At the rear of a scissor lift the two inner arms pivot on a cross member between the base rails. The rails are channels 40 mm high, open toward each other, with 560 mm between their edges. Four steel lugs, two per arm, hold the pivot pins; they reach 24 mm back from the pivot axis, which lies 0.5 mm above the rails' mid-height, and each pair is centred 258 mm from the lift's middle. As a lift with 300 kg starts, each arm pushes back with 2.5 kN and up with 1.4 kN. An oil filler that must be reached from above begins 86 mm behind the pivot axis. The lugs' bores must line up across the whole width. 150 a year, used outdoors.

The pins sit only 22 mm from the rails, so bending is slight. The upward pull acts ahead of the member and twists it, which calls for a closed section. I choose rectangular tube 60 x 40 x 3 in mild steel, lying flat. The twist is 1.4 kN x 54 mm = 76 N m at each end, about 6 MPa of shear in the wall.

The 40 mm height equals the rails', so top and bottom walls meet the channels' edges and can be welded there. The 60 mm depth ends 84 mm behind the pivot axis, 2 mm short of the filler.

It is sawn square to 560 mm. The lugs are welded on while the beam is still loose, because then a reamer can pass through all four from the open ends. Only after that does it go between the rails.

The part in FreeCAD (millimetres):

```python
"""Base beam, drawn about its own middle: x points to the rear, y up and z to the left. The pivot axis lies at x = -54, y = 0.5."""

import FreeCAD as App
import Part
from FreeCAD import Vector

BASE_BEAM = (60, 40, 3, 5)
RAIL = 40
BASE_W = 640
BASE_IN = BASE_W - 2 * RAIL
section = BASE_BEAM
length = BASE_IN

width, height, wall, radius = section


def rounded_bar(width, height, radius):
    bar = Part.makeBox(width, height, length, Vector(-width / 2, -height / 2, -length / 2))
    corners = [e for e in bar.Edges if e.BoundBox.ZLength > length / 2]
    return bar.makeFillet(radius, corners)


outer = rounded_bar(width, height, radius)
inner = rounded_bar(width - 2 * wall, height - 2 * wall, radius - wall)
tube = outer.cut(inner)

result = tube
Part.show(result)
```
